This hub joins a robot's wrist to the reducer that tilts it, inside the forearm's fork. Distances run along the tilt axis from the wrist's middle. The reducer's output is a 45 mm disc with its face at 40 mm, eight M4 threads on a 36 mm circle and a 4 mm pin hole on the same circle. The wrist has a flat seat at 35 mm, a 56 mm centring bore 3.3 mm deep, six M3 threads on an 80 mm circle, and a 4 mm dowel on that circle standing 3 mm proud. The fork's cheek begins at 44 mm. The hub goes onto the reducer first; the wrist then slides in, and its screws are reached through 6 mm holes in the cheek. A 4 mm zeroing pin must enter the hub 4 mm deep from the cheek's side. Peak torque is 39 N·m, with coolant about, and 3,000 are needed a year.

Two sets of screws have to be driven from opposite sides, and only 9 mm lies between the wrist's seat and the cheek. The hub is therefore a stepped disc, 10.5 mm thick in all. Its 88 mm rim ends at 42.5 mm, 1.5 mm short of the cheek.

The M4 heads are sunk 4 mm from the wrist's side, which leaves 4 mm under them; the M3 heads are sunk 3.2 mm from the other, with 4.3 mm left. At peak torque each M4 carries 39 / (8 × 0.018) = 271 N and each M3 163 N. The thin webs and reamed pin holes call for a strong aluminium, so it is 7075-T6; how it stands the coolant has to be tested.

A 45 mm recess centres it on the reducer, and a 56 mm spigot centres the wrist. The wrist's dowel fills 3 mm of its reamed through hole; the remaining 4.5 mm takes the zeroing pin. Turning gives both centring diameters, and drilling the rest.

CAD program (OpenSCAD, mm):

```openscad
// Tilt hub.

$fn = 180;
eps = 0.01;

WRIST_R = 45;
WRIST_HALF = 42.5;
SMALL_DOWEL = 4;
J5_OUTPUT = 45;
J5_OUTPUT_BOLTS = [8, 36];  // count, circle
J5_FACE = 40;
CLEAR_3 = 3.4;
CLEAR_4 = 4.5;
LEAD_IN = 0.5;

SLIP = 0.04;
HUB_SEAT = 35;
HUB_TIP = 32;
HUB_D = 2 * WRIST_R - 2;
HUB_PILOT = 56;
HUB_BORE = 10;
HUB_BOLTS = [6, 80];  // count, circle
HUB_DOWEL = 60;  // degrees round the hub, so that it passes the pilot as the wrist slides into the fork


module around(bolts) {
    for (k = [0 : bolts[0] - 1])
        on_circle(bolts, (k + 0.5) * 360 / bolts[0]) children();
}


// The dowel's place, between two screws.
module on_circle(bolts, turn = 0) {
    rotate(turn) translate([bolts[1] / 2, 0, 0]) children();
}


// A round hole between two heights.
module hole(d, low, high) {
    translate([0, 0, low]) cylinder(d = d, h = high - low);
}


// A turned piece's section on one side of z, each outer edge chamfered.
module half_section() {
    pilot = (HUB_PILOT - SLIP) / 2;
    rim = HUB_D / 2;
    bore = HUB_BORE / 2;
    seat = J5_OUTPUT / 2;

    polygon([
        // outside
        [pilot - LEAD_IN, HUB_TIP],
        [pilot, HUB_TIP + LEAD_IN],
        [pilot, HUB_SEAT],
        [rim - LEAD_IN, HUB_SEAT],
        [rim, HUB_SEAT + LEAD_IN],
        [rim, WRIST_HALF - LEAD_IN],
        [rim - LEAD_IN, WRIST_HALF],
        // inside
        [seat + LEAD_IN, WRIST_HALF],
        [seat, WRIST_HALF - LEAD_IN],
        [seat, J5_FACE],
        [bore + LEAD_IN, J5_FACE],
        [bore, J5_FACE - LEAD_IN],
        [bore, HUB_TIP + LEAD_IN],
        [bore + LEAD_IN, HUB_TIP]
    ]);
}


difference() {
    rotate_extrude() half_section();

    // reducer screws and their heads
    around(J5_OUTPUT_BOLTS) {
        hole(CLEAR_4, HUB_TIP - eps, J5_FACE + eps);
        hole(7.5, HUB_TIP - eps, HUB_TIP + 4);
    }

    // reducer dowel
    on_circle(J5_OUTPUT_BOLTS) hole(SMALL_DOWEL, HUB_TIP - eps, J5_FACE + eps);

    // wrist dowel and zeroing hole
    on_circle(HUB_BOLTS, HUB_DOWEL) hole(SMALL_DOWEL, HUB_SEAT - eps, WRIST_HALF + eps);

    // wrist screws and their heads
    around(HUB_BOLTS) {
        hole(CLEAR_3, HUB_SEAT - eps, WRIST_HALF + eps);
        hole(6, WRIST_HALF - 3.2, WRIST_HALF + eps);
    }
}
```
